- Front half of the weather cover on a robot's wrist.
- Datum: the pitch axis, which runs sideways; the roll axis crosses it and points forward.
- Front: a fixed round neck of 94 mm carries an 88 × 3 mm O-ring in a groove 89.4 mm across its floor, 136.5 mm ahead of the datum. The cover must close on it.
- Rear: meets the other half of the cover at the datum; that half has a lip that slides inside.
- One side: an 88 mm reducer neck passes out along the pitch axis. Inside, the reducer's 112 mm flange and a plate 114 mm across lie round that axis, from 20 to 48 mm to this side.
- Contents reach 48 mm to the reducer's side, 78 mm to the other, and, away from that flange and plate, 51 mm up and down.
- Fixing: M4 threads in the inner plate's upper and lower edges, 35 and 78 mm ahead of the datum, 42 mm to the reducer's side.
- Rain, sun and knocks, no structural load. 40 a year, without money for moulds.

The cover changes from a wide box to a round mouth and swells round the reducer. Folding can't make that, and 40 a year don't pay for a mould, so I print it. ASA stands sun and rain.

The wall is 3 mm, and thins to about 2 mm on the slope towards the mouth. It prints standing on its open rear end: the joint comes out flat, and the mouth is a true circle in the layers. The long side slopes in at about 50° from upright towards the mouth. Two places need printed support: the mouth's inner lip, which on the long side starts in the air 132 mm up and joins the slope only about 6 mm higher, and the crown of the reducer's opening. The support is broken out through the open rear end.

The mouth is 94.4 mm, which squeezes the O-ring by about 0.5 mm all round, and it flares to 97 mm inside so that the ring isn't cut when the cover slides on. Half a cylinder of 60.5 mm radius clears the plate round the reducer, whose neck leaves through an 88.6 mm opening. Four M4 screws hold the cover to the inner plate.

The model, in build123d:

```python
"""Wrist nose. Its mouth closes on the neck's O-ring; the seam and the rim round the reducer are bedded in sealant."""

import math
from collections import namedtuple
from build123d import *

X, Y, Z = Vector(1, 0, 0), Vector(0, 1, 0), Vector(0, 0, 1)
PITCH_CASE, PITCH_CASE_X, HUMP_R = (112, 88, 76), 20, 60.5  # strain wave size 32: flange, neck and output; the covers swell round it
HAND_X = (-90, 52)
HAND_Z = 54
HAND_Y = (-140, -106, 135)
HAND_WALL = 3
WRIST_PLATE_X = (36, 48)
NECK_D = 94
Thread = namedtuple("Thread", "pitch clear key cap button flats head nut")
M = {3: Thread(0.5, 3.4, 2.5, 5.5, 5.7, 5.5, 2, 2.4), 4: Thread(0.7, 4.5, 3, 7, 7.6, 7, 2.8, 3.2), 5: Thread(0.8, 5.5, 4, 8.5, 9.5, 8, 3.5, 4.7),
     6: Thread(1, 6.6, 5, 10, 10.5, 10, 4, 5.2), 8: Thread(1.25, 9, 6, 13, 14, 13, 5.3, 6.8), 10: Thread(1.5, 11, 8, 16, 17.5, 16, 6.4, 8.4),
     12: Thread(1.75, 13.5, 10, 18, 21, 18, 7.5, 6), 16: Thread(2, 17.5, 14, 24, 28, 24, 10, 14.8)}
BUTTON = "ISO7380"
SUNK = "ISO10642"
AXES = {"x": X, "y": Y, "z": Z}
UP = (Align.CENTER, Align.CENTER, Align.MIN)


def point(axis, a, uv):
    """The point at a along the axis; uv are its other two coordinates, in the order x, y, z."""
    return Vector(*{"x": (a, uv[0], uv[1]), "y": (uv[0], a, uv[1]), "z": (uv[0], uv[1], a)}[axis])


def along(way, origin, x_dir=None):
    """The place of a round piece whose own z points that way."""
    way = Vector(way).normalized()
    return Plane(Vector(origin), x_dir=x_dir or (Y if abs(way.X) > 0.9 else X), z_dir=way).location


def rounded(corners, closed=True):
    """Edges through corners (u, v) or (u, v, radius)."""
    spots, edges, stops = [Vector(*c[:2]) for c in corners], [], []
    for k, corner in enumerate(corners):
        here = spots[k]
        if len(corner) < 3 or not corner[2]:
            stops.append((here, None, here))
            continue
        back, on = (spots[k - 1] - here).normalized(), (spots[(k + 1) % len(spots)] - here).normalized()
        half = math.acos(back.dot(on)) / 2
        run = corner[2] / math.tan(half)
        stops.append((here + back * run, here + (back + on).normalized() * corner[2] * (1 / math.sin(half) - 1), here + on * run))
    for k, (start, crown, end) in enumerate(stops):
        if crown is not None:
            edges.append(Edge.make_three_point_arc(start, crown, end))
        following = stops[(k + 1) % len(stops)][0]
        if (closed or k < len(stops) - 1) and (following - end).length > 1e-6:
            edges.append(Edge.make_line(end, following))
    return edges


def outline(*corners):
    return Face(Wire(rounded(corners)))


def rect(u0, u1, v0, v1, r=0):
    return outline((u0, v0, r), (u1, v0, r), (u1, v1, r), (u0, v1, r))


def oblong(a, b, r):
    """A link's outline: two ends of radius r about a and b."""
    a, b = Vector(*a), Vector(*b)
    on = (b - a).normalized() * r
    side = Vector(-on.Y, on.X)
    return outline(*((p.X, p.Y, r) for p in (a - on - side, b + on - side, b + on + side, a - on + side)))


def pad(axis, a, b, *sketches, mode=Mode.ADD):
    """Extrudes sketches from a to b along the axis."""
    plane = {"x": Plane.YZ.offset(a), "y": Plane.XZ.offset(-a), "z": Plane.XY.offset(a)}[axis]
    for sketch in sketches:
        extrude(plane * sketch, amount=b - a, dir=AXES[axis], mode=mode)


def boss(axis, a, b, d, *centres, mode=Mode.ADD):
    with Locations(*(along(AXES[axis], point(axis, min(a, b), c)) for c in centres or [(0, 0)])):
        Cylinder(d / 2, abs(b - a), align=UP, mode=mode)


def bore(axis, a, b, d, *centres):
    boss(axis, a, b, d, *centres, mode=Mode.SUBTRACT)


def turned(*corners, at=Location(), mode=Mode.ADD):
    """Revolves a section of corners (diameter, z) or (diameter, z, chamfer) about z."""
    spots, section = [Vector(c[0] / 2, c[1]) for c in corners], []
    for k, corner in enumerate(corners):
        neighbours = (spots[k - 1], spots[(k + 1) % len(spots)])
        section += [spots[k] + (n - spots[k]).normalized() * corner[2] for n in neighbours] if len(corner) > 2 else [spots[k]]
    revolve(at * (Plane.XZ * outline(*((p.X, p.Y) for p in section))), Axis.Z.located(at), mode=mode)


class Screws(namedtuple("Screws", "kind d length grip way heads")):
    """A set of like screws: where their heads bear, the way they point, and the thickness that they clamp."""

    def at(self, place):
        turn = Location((0, 0, 0), place.orientation)
        return self._replace(way=(turn * Pos(self.way)).position, heads=[(place * Pos(p)).position for p in self.heads])

    def side(self, s):
        return self._replace(way=Vector(s * self.way.X, self.way.Y, self.way.Z), heads=[Vector(s * p.X, p.Y, p.Z) for p in self.heads])

    def places(self, depth=0):
        return [along(self.way, p + self.way * depth) for p in self.heads]

    def threads(self):
        return [thread(False, self.d, p + self.way * self.grip, p + self.way * (self.length + 1.5 * M[self.d].pitch)) for p in self.heads]


def screws(kind, d, length, grip, way, a, centres):
    """way is "+x", "-z" and so on; the heads bear at a on that axis."""
    return Screws(kind, d, length, grip, AXES[way[1]] * int(way[0] + "1"), [point(way[1], a, c) for c in centres])


def thread(male, d, start, end, pitch=None):
    return {"male": male, "d": d, "pitch": pitch or M[d].pitch, "from": tuple(start), "to": tuple(end)}


def clear(*sets, sunk=0):
    """Clearance holes, with the countersinks or the counterbores of the heads."""
    for s in sets:
        with Locations(*s.places()):
            Cylinder(M[s.d].clear / 2, s.grip, align=UP, mode=Mode.SUBTRACT)
            if s.kind == SUNK:
                Cone(1.12 * s.d + 0.03, s.d / 2, 0.62 * s.d + 0.03, align=UP, mode=Mode.SUBTRACT)
        if sunk:
            with Locations(*s.places(-sunk)):
                Cylinder(M[s.d].cap / 2 + 0.5, sunk, align=UP, mode=Mode.SUBTRACT)


ROLL_AXIS = along(-Y, (0, 0, 0))


def hand_section(inset=0, shrink=0):
    """The wrist's cross-section: square on the reducer's side, faceted on the other."""
    x0, x1, z, facet = HAND_X[0] + inset + shrink, HAND_X[1] - inset, HAND_Z - inset - shrink, 26 - 0.6 * inset
    return outline((x1, -z, max(4 - inset, 1)), (x1, z, max(4 - inset, 1)), (x0 + facet, z, 20 - inset), (x0, z - facet, 20 - inset), (x0, facet - z, 20 - inset), (x0 + facet, -z, 20 - inset))


def nose_section(inset=0):
    r = 51 - inset
    facet = r * (1 - math.tan(math.pi / 8))
    return outline((r, -r, 45 - inset), (r, r, 45 - inset), (facet - r, r, 45 - inset), (-r, r - facet, 45 - inset), (-r, facet - r, 45 - inset), (facet - r, -r, 45 - inset))


def hand_cover_screws(*ys):
    return [screws(BUTTON, 4, 12, HAND_WALL, way, s * HAND_Z, [(sum(WRIST_PLATE_X) / 2, y) for y in ys]) for way, s in (("-z", 1), ("+z", -1))]


def wrist_hump(inset, side, mode):
    """Half of the swelling round the pitch reducer, in front of the seam or behind it."""
    r = HUMP_R - inset
    pad("x", PITCH_CASE_X - HAND_WALL - 1 + inset, HAND_X[1] - inset, oblong((-0.1, 0), (0.1, 0), r) & rect(side * 0.2, side * 70, -70, 70), mode=mode)


mouth = HAND_Y[0] + 8
with BuildPart() as nose:
    for inset, mode in ((0, Mode.ADD), (HAND_WALL, Mode.SUBTRACT)):
        sections = (-0.2, hand_section(inset)), (HAND_Y[1] - 1 + inset / 3, hand_section(inset)), (HAND_Y[0], nose_section(inset))
        loft([Plane.XZ.offset(-y) * section for y, section in sections], ruled=True, mode=mode)
        wrist_hump(inset, -1, mode)
    pad("y", HAND_Y[0], mouth, nose_section(1))
    turned((0, -mouth), (NECK_D + 3, -mouth), (NECK_D + 0.4, 2 - mouth), (NECK_D + 0.4, -HAND_Y[0]), (0, -HAND_Y[0]), at=ROLL_AXIS, mode=Mode.SUBTRACT)
    bore("x", WRIST_PLATE_X[1], HAND_X[1], PITCH_CASE[1] + 0.6)
    clear(*hand_cover_screws(-78, -35))

result = nose.part
```
